Two upright sheet walls of a robot's chassis are joined at the bottom, back and top, but open in front, where a launcher needs room. One member has to hold them apart there.

- The walls are 3 mm thick and their inner faces are 200 mm apart.
- Each has a 6.6 mm hole for an M6 × 12 screw from outside, on a common axis.
- When the robot folds its legs, two actuators squeeze the walls together with up to 1,330 N in all.
- It goes in from the front after one wall is already fixed.
- Dry interior, no finish needed for looks.
- Quantity: 2,000 a year.

Since the load presses the walls together, the member has to be a strut with firm end faces, and a round bar is the simplest one. I choose 16 mm 6061-T6. Even if it took the whole 1,330 N alone, the stress at its tapped ends would be 1,330/(201 − 28) = 7.7 MPa, so the diameter comes from the ends: it leaves a broad ring round the 6.6 mm hole for the wall to seat on.

The ends are faced to 200 mm, because this length sets the distance between the walls. Each has an M6 thread 14 mm deep. The screw passes 3 mm of sheet and engages 9 mm, one and a half diameters, which suits aluminium. Small chamfers keep the edges from marking the sheet.

The model, in FreeCAD:

```python
"""Tie bar."""

import FreeCAD as App
import Part
from FreeCAD import Vector

FRAME_X = 100
TIE_D = 16

TAP_DEPTH = 14


def tapped_end(z, way, depth=TAP_DEPTH, beyond=4):
    """An M6 hole in the end at z, with the tap drill's hole beyond the thread."""
    inward = Vector(0, 0, way)
    thread = Part.makeCylinder(3, depth, Vector(0, 0, z), inward)
    drill = Part.makeCylinder(2.5, beyond, Vector(0, 0, z + way * depth), inward)
    tip = Part.makeCone(2.5, 0, 1.5, Vector(0, 0, z + way * (depth + beyond)), inward)
    return thread.multiFuse([drill, tip]).removeSplitter()


d = TIE_D
half = FRAME_X

bar = Part.makeCylinder(d / 2, 2 * half, Vector(0, 0, -half))
bar = bar.makeChamfer(0.5, [e for e in bar.Edges if isinstance(e.Curve, Part.Circle)])
for way in (-1, 1):
    bar = bar.cut(tapped_end(way * half, -way))

result = bar
Part.show(result)
```
